This housing joins the fibre to a laser cutting head and guides the lens that sets the focus. One per robot, 400 a year. Heights are from the head body's top face, on the beam axis.

- Head body: 46 mm bore, 3 mm deep; four M4 threads on a 60 mm circle.
- Lens carrier, in mid-travel: 42 mm skirt from −1 to 38, with a knurled band from 14 to 30; 32 mm journal from 38 to 57; M30 × 1 thread from 64 to 73. A thumb turns it, it moves 2 mm each way, and it must lock.
- Fibre adapter: 34 mm collar from 76 to 92. It is shifted sideways up to 0.4 mm to centre the beam, then held. A 49 mm cap with four M3 screws on a 43 mm circle keeps it down.

The beam is 1 kW, and dust must stay out of the optics.

Everything here must share the beam's axis, so it is one turned piece of 6061 aluminium, which also leads stray heat away.

A 2.5 mm spigot centres it in the head body, and a 68 mm flange takes four M4 screws. The tube is 50 mm across and 92 mm tall. The bore follows the carrier: 42 mm up to height 40, where the step stops the carrier 2 mm above mid-travel; then 32 mm; then M30 × 1 from 60 to 76, long enough for the thread at both ends of travel.

A window 12 mm high bares the knurled band to a thumb. An M4 thread at height 52 takes a thumb screw that locks the journal.

At the top a 35 mm bore gives the adapter 0.5 mm all round, and four M4 screws at height 84 push it to centre. The 7.5 mm wall there has room for the cap's M3 threads.

CAD program (CadQuery, mm):

```python
"""Collimator. The beam's axis is z, and the head body's top face lies at z = 28: a height in the text is z less 28."""

from math import radians, tan
import cadquery as cq

SLIP = 0.04
BODY_TOP = 28
END = 120
EDGE = 0.5
ADAPTER_SCREW_LEVEL = 112

bottom = BODY_TOP - 2.5
spigot = (46 - SLIP) / 2

# Turned body: the outside going up, then the bore going down
part = (
    cq.Workplane("XZ")
    .polyline([
        (spigot - EDGE, bottom), (spigot, bottom + EDGE), (spigot, BODY_TOP),
        (34 - EDGE, BODY_TOP), (34, BODY_TOP + EDGE), (34, 34 - EDGE), (34 - EDGE, 34),
        (25, 34), (25, END - EDGE), (25 - EDGE, END),
        (17.5 + EDGE, END), (17.5, END - EDGE), (17.5, 104),
        (15 + EDGE, 104), (15, 104 - EDGE), (15, 88 + EDGE), (15 + EDGE, 88),
        (16, 88), (16, 68 + EDGE), (16 + EDGE, 68),
        (21, 68), (21, bottom + EDGE), (21 + EDGE, bottom),
    ])
    .close()
    .revolve(360, (0, 0, 0), (0, 1, 0))
)

# Collimator screws, through the flange
screws = (
    cq.Workplane("XY", origin=(0, 0, BODY_TOP))
    .polarArray(30, 45, 360, 4)
    .circle(4.5 / 2)
    .extrude(7)
)
part = part.cut(screws)

# Cap screws: M3, 7 deep, with the end of the drilled hole below the thread
cap_screw = (
    cq.Workplane("XZ")
    .polyline([
        (0, -8.5 - 1.25 * tan(radians(20))), (1.25, -8.5), (1.25, -7),
        (1.5, -7), (1.5, 0), (0, 0),
    ])
    .close()
    .revolve(360, (0, 0, 0), (0, 1, 0))
    .val()
)
cap_screws = (
    cq.Workplane("XY", origin=(0, 0, END))
    .polarArray(43 / 2, 45, 360, 4)
    .eachpoint(lambda loc: cap_screw.moved(loc), True)
)
part = part.cut(cap_screws)

# Focus lock, M4 through the +X wall
part = part.cut(cq.Workplane("YZ", origin=(0, 0, 80)).circle(2).extrude(30))

# Thumb window
part = part.cut(cq.Workplane("XY").box(52, 10, 12, centered=(True, False, True)).translate((0, 17, 50)))

# Centring screws, M4 through the wall on all four sides
for plane in ("YZ", "XZ"):
    part = part.cut(
        cq.Workplane(plane, origin=(0, 0, ADAPTER_SCREW_LEVEL)).circle(2).extrude(30, both=True)
    )

result = part
```
